This part joins an eyepiece to the rear of a nitrogen-filled night vision housing, one on each channel of a binocular, and lets the fitter correct up to 1.7° of image error between the channels by turning both mounts; the focal length is 26.5 mm. From the housing's rear face forward there is a smooth 41 mm land to 3.6 mm, then an M42 x 0.75 thread to 10 mm, whose last 2.5 mm stay free for the 2.2 mm ring that locks the mount once it is set. The eyepiece barrel has a 30.57 mm land with a 1.5 mm O-ring in a 28 mm groove, and a four-start square thread, 30.4 over 29.2 mm, lead 6.4; it must move 5.9 mm and then stop. A ring turning with it, bored 40.2 mm, comes to 5 mm behind the datum and carries a 3 mm screw whose tip reaches in to 18.2 mm radius. Its diopter scale is read against a mark on this part, and zero lies 1.5 mm ahead of the rear stop. Gas is filled here. 4,000 a year.

Turning can only correct the image if the eyepiece sits off centre. I set its sleeve 0.4 mm off the housing thread's axis: 0.4/26.5 rad is 0.86°. Each image always keeps that offset, and turning only swings its direction, so both mounts are turned: pointing alike they cancel, pointing opposite ways they give 1.73°, and any error between can be met. The part is turned from 6061 in two chuckings, one for each axis, and anodised.

The front cup has the M42 thread and a groove for a 1 mm O-ring on the housing's land, squeezed 20% in a 0.8 mm gap. The rear sleeve is bored 30.65 mm, which squeezes the eyepiece's O-ring by 12%. Ahead of that seal bore lies the four-start nut, 5.5 mm long.

A lug milled on the sleeve, 6 mm wide and out to 19.8 mm radius, fits inside the turning ring. The ring's screw meets one flank or the other after about 332°, or 5.9 mm. The stop takes the hand's force, so the thread never jams.

The cup begins 4.3 mm behind the housing's face, clear of the ring. An M2 port with a countersink in its wall takes the filling screw and its seal.

The model, in FreeCAD:

```python
"""Eyepiece mount. Origin on the housing's axis at the sleeve's rear end, 20 mm behind the housing's rear face; z points forward, and the sleeve stands off the axis toward +x."""

import math
import FreeCAD as App
import Part
from FreeCAD import Vector

BREAK = 0.3  # broken edges
DIOPTER_OUT = 1.5
TICK_DEEP = 0.25
GLAND_W = 1.5
SQUEEZED = 0.8
SEAL_BORE = 30.65
BACK_D = 41
BACK_M = 42
MARK_ANGLE = 60
MOUNT_L = 27.5
MOUNT_D = 44.6
MOUNT_RIM_D = 46.4
MOUNT_RIM_L = 4
ECCENTRICITY = 0.4  # of the eyepiece in its mount: turning both mounts collimates the channels by up to 1.7 degrees
HELIX_D = 30.4
HELIX_CORE = 29.2
HELIX_LEAD = 6.4
HELIX_STARTS = 4
HELIX_ROOT, MOUNT_GROOVE = HELIX_D + 0.1, 0.9  # its nut in the mount
SLEEVE_OD, MOUNT_WEB, MOUNT_NUT, MOUNT_NUT_END, MOUNT_WELL, MOUNT_FLOOR = 33.2, 15.7, 11.5, 17, 38, 19.6
MOUNT_SEAL, MOUNT_RELIEF, MOUNT_THREAD = 20.9, 23, 24.2
CATCH_R, CATCH_W, CATCH_Z, CATCH_ROOT = 19.8, 6, 5, 2  # the keeper screw clamps nothing: it meets one flank of this lug or the other
MOUNT = [(MOUNT_D - 2 * BREAK, MOUNT_WEB), (MOUNT_D, MOUNT_WEB + BREAK), (MOUNT_D, MOUNT_L - MOUNT_RIM_L), (MOUNT_RIM_D, MOUNT_L - MOUNT_RIM_L + 0.6),
         (MOUNT_RIM_D, MOUNT_L - 0.6), (MOUNT_RIM_D - 1.2, MOUNT_L)]
MOUNT_IN = [(MOUNT_WELL, MOUNT_NUT_END), (MOUNT_WELL, MOUNT_FLOOR), (BACK_D + 0.1, MOUNT_FLOOR), (BACK_D + 0.1, MOUNT_RELIEF), (BACK_M, MOUNT_RELIEF), (BACK_M, MOUNT_L)]
MOUNT_RELIEFS = [(BACK_D + 2 * SQUEEZED, MOUNT_SEAL, MOUNT_SEAL + GLAND_W), (BACK_M + 0.2, MOUNT_RELIEF, MOUNT_THREAD)]
MOUNT_SLEEVE = [(SLEEVE_OD - 2 * BREAK, 0), (SLEEVE_OD, BREAK), (SLEEVE_OD, MOUNT_WEB)]
MOUNT_SLEEVE_IN = [(SEAL_BORE + 0.6, 0), (SEAL_BORE, 0.6), (SEAL_BORE, MOUNT_NUT), (HELIX_CORE + 0.1, MOUNT_NUT), (HELIX_CORE + 0.1, MOUNT_NUT_END)]
PURGE_Z = 18.1
PURGE_SINK = 3.6
SET_M = 2
KEEP_M = 3
KEEP_L = 4
KEEP_R = 22.2
CATCH_GAP = math.degrees(math.asin((CATCH_W + KEEP_M) / 2 / (KEEP_R - KEEP_L + 0.5)))
KEEP_TURN = CATCH_GAP + 360 * DIOPTER_OUT / HELIX_LEAD  # angle of the ring's screw from the lug at zero diopters


def turned(outside):
    """A solid round body from its outside corners, as (diameter, z)."""
    corners = [(0, outside[0][1]), *[(d / 2, z) for d, z in outside], (0, outside[-1][1])]
    points = [Vector(r, 0, z) for r, z in corners]
    face = Part.Face(Part.makePolygon(points + points[:1]))
    return face.revolve(Vector(0, 0, 0), Vector(0, 0, 1), 360)


def threaded(body, floor, mouth, width, lead, starts, start, end):
    """Square right-hand grooves between two diameters, through a nut from z = start to end; one would cross the x axis at z = 0."""
    pitch = lead / starts
    helix = Part.makeHelix(lead, lead, floor / 2)
    profile = Part.makePolygon([
        Vector(mouth / 2, 0, -width / 2),
        Vector(floor / 2, 0, -width / 2),
        Vector(floor / 2, 0, width / 2),
        Vector(mouth / 2, 0, width / 2),
        Vector(mouth / 2, 0, -width / 2),
    ])
    turn = Part.Wire(helix).makePipeShell([profile], True, True)
    for k in range(math.floor(start / pitch) - starts, math.ceil(end / pitch)):
        body = body.cut(turn.translated(Vector(0, 0, k * pitch)))
    return body


def stop_lug(neck, radius, width, root, z, height):
    """A stop lug toward +x on a sleeve, with the cutter's round roots."""
    base = Vector(0, 0, z)
    lug = Part.makeBox(radius, width, height, Vector(0, -width / 2, z))
    lug = lug.common(Part.makeCylinder(radius, height, base))
    lug = lug.fuse(Part.makeCylinder(neck / 2, height, base)).removeSplitter()
    roots = [
        e for e in lug.Edges
        if e.BoundBox.ZLength > height / 2 and e.CenterOfMass.x < neck / 2 and abs(e.CenterOfMass.y) > 1
    ]
    return lug.makeFillet(root, roots)


def tick(turn, radius, z):
    """A line engraved across a ring's face, from radius outward."""
    wide = TICK_DEEP * math.tan(math.radians(MARK_ANGLE / 2))
    outline = Part.makePolygon([
        Vector(radius, wide, z),
        Vector(radius, 0, z + TICK_DEEP),
        Vector(radius, -wide, z),
        Vector(radius, 0, z - TICK_DEEP),
        Vector(radius, wide, z),
    ])
    line = Part.Face(outline).extrude(Vector(4, 0, 0))
    return line.rotated(Vector(0, 0, 0), Vector(0, 0, 1), turn)


ring = turned(MOUNT).cut(turned(MOUNT_IN))
for d, start, end in MOUNT_RELIEFS:
    ring = ring.cut(Part.makeCylinder(d / 2, end - start, Vector(0, 0, start)))

sleeve = turned(MOUNT_SLEEVE)
sleeve = sleeve.fuse(stop_lug(SLEEVE_OD, CATCH_R, CATCH_W, CATCH_ROOT, CATCH_Z, MOUNT_WEB - CATCH_Z))
sleeve = sleeve.fuse(ring.translated(Vector(-ECCENTRICITY, 0, 0))).removeSplitter()
sleeve = sleeve.cut(turned(MOUNT_SLEEVE_IN))
sleeve = sleeve.cut(tick(KEEP_TURN + 180, CATCH_R, MOUNT_WEB))

mount = threaded(sleeve, HELIX_ROOT, HELIX_CORE - 0.3, MOUNT_GROOVE, HELIX_LEAD, HELIX_STARTS, MOUNT_NUT, MOUNT_NUT_END)
mount = mount.translated(Vector(ECCENTRICITY, 0, 0))

purge = Vector(MOUNT_D / 2, 0, PURGE_Z)
inward = Vector(-1, 0, 0)
mount = mount.cut(Part.makeCylinder(SET_M / 2, 4.5, purge, inward))
mount = mount.cut(Part.makeCone(PURGE_SINK / 2, 0, PURGE_SINK / 2, purge, inward))

result = mount
Part.show(result)
```
